A welding robot's floor track needs 420 cross-members a year, which hold its two beam lines 490 mm apart and carry them on levelling screws. From the member's centre, the beams' feet (90 mm along the track, 270 across) stand at 245 mm to each side; one foot sits in the middle under a beam, two sit 50 mm either way at a splice, and each has two M12 screws 120 mm either side of its own centre and a 10 mm dowel 28 mm along and 120 across from it. M16 levelling screws bear on the floor 410 mm to each side, with floor anchors 55 mm either way along the track, each beam line brings up to 6 kN, and a cross tie for a cable trough is welded on in the middle.

Both ends of a splice must stand at one height, so each pair of feet needs a single machined seat. I laser-cut a 200 x 900 x 20 mm plate and mill two seats 2 mm deep, after the tie is welded on. Each seat has three sets of M12 threads and dowel holes, at -50, 0 and +50 mm, so one part serves splices, beam middles and track ends.

The load stands 165 mm inside the levelling screw: 6,000 N x 0.165 m = 990 N m. At the worst row of holes 134 mm of width is left, 18 mm thick, which gives 137 MPa even if the feet add nothing. Plate of 15 mm would reach about 260 MPa and yield. The M16 threads are cut straight into the plate, and 22 mm holes leave the anchors room. Corners have a 15 mm radius and cut edges are broken 0.3 mm.

CAD program (FreeCAD, mm):

```python
"""Sleeper."""

import FreeCAD as App
import Part
from FreeCAD import Vector

EDGE_BREAK = 0.3  # of cut edges that a hand meets


def grid(us, vs, centre=(0, 0)):
    return [(centre[0] + u, centre[1] + v) for v in vs for u in us]


def both(size):
    return -size, size


def drills(spots, d, depth):
    return [Part.makeCylinder(d / 2, depth, Vector(x, y, 0)) for x, y in spots]


GAUGE = 490
FOOT_SPAN, ANCHORS, ANCHOR_HOLE = 820, both(55), 22  # each end of a sleeper stands on a jack screw between two anchors
WIDTH, LENGTH, THICKNESS, CORNER = 200, 900, 20, 15
JACK_TAPS = drills(grid([0], both(FOOT_SPAN / 2)), 16, THICKNESS)
FOOT_WIDTH = 270
FOOT_ROW = 120
SPLICE_X, SLEEPER_SEAT = 50, THICKNESS - 2  # from a splice to the middle of a foot; height of a sleeper's seats
FOOT_BOLTS = grid([0], both(FOOT_ROW))
FOOT_DOWEL = [(28, FOOT_ROW)]
SLEEPER_SEATS = [Part.makeBox(WIDTH + 2, FOOT_WIDTH + 4, THICKNESS - SLEEPER_SEAT,
                              Vector(-WIDTH / 2 - 1, y - FOOT_WIDTH / 2 - 2, SLEEPER_SEAT)) for y in both(GAUGE / 2)]
SLEEPER_TAPS, SLEEPER_DOWELS = (drills([(x + u, y + v) for x, y in grid((-SPLICE_X, 0, SPLICE_X), both(GAUGE / 2)) for u, v in spots], size, SLEEPER_SEAT)
                                for spots, size in ((FOOT_BOLTS, 12), (FOOT_DOWEL, 10)))

# Plate with rounded corners and broken outline
sleeper = Part.makeBox(WIDTH, LENGTH, THICKNESS, Vector(-WIDTH / 2, -LENGTH / 2, 0))
sleeper = sleeper.makeFillet(CORNER, [e for e in sleeper.Edges if abs(e.CenterOfMass.z - THICKNESS / 2) < 0.1])
sleeper = sleeper.makeChamfer(EDGE_BREAK, [e for e in sleeper.Edges if abs(e.CenterOfMass.z - THICKNESS / 2) > THICKNESS / 2 - 0.1])

# Seats: first their open sides are broken, then the tops of their walls
sleeper = sleeper.cut(SLEEPER_SEATS)
sides = [e for e in sleeper.Edges
         if abs(e.CenterOfMass.z - SLEEPER_SEAT) < 0.1 and abs(e.CenterOfMass.x) > WIDTH / 2 - 0.1]
sleeper = sleeper.makeChamfer(EDGE_BREAK, sides)
walls = [e for e in sleeper.Edges
         if abs(e.CenterOfMass.z - THICKNESS) < 0.01 and abs(e.CenterOfMass.x) < 0.1 and abs(e.CenterOfMass.y) < FOOT_SPAN / 2]
sleeper = sleeper.makeChamfer(EDGE_BREAK, walls)

anchor_holes = drills(grid(ANCHORS, both(FOOT_SPAN / 2)), ANCHOR_HOLE, THICKNESS)
sleeper = sleeper.cut(anchor_holes + SLEEPER_TAPS + SLEEPER_DOWELS + JACK_TAPS)

result = sleeper
Part.show(result)
```
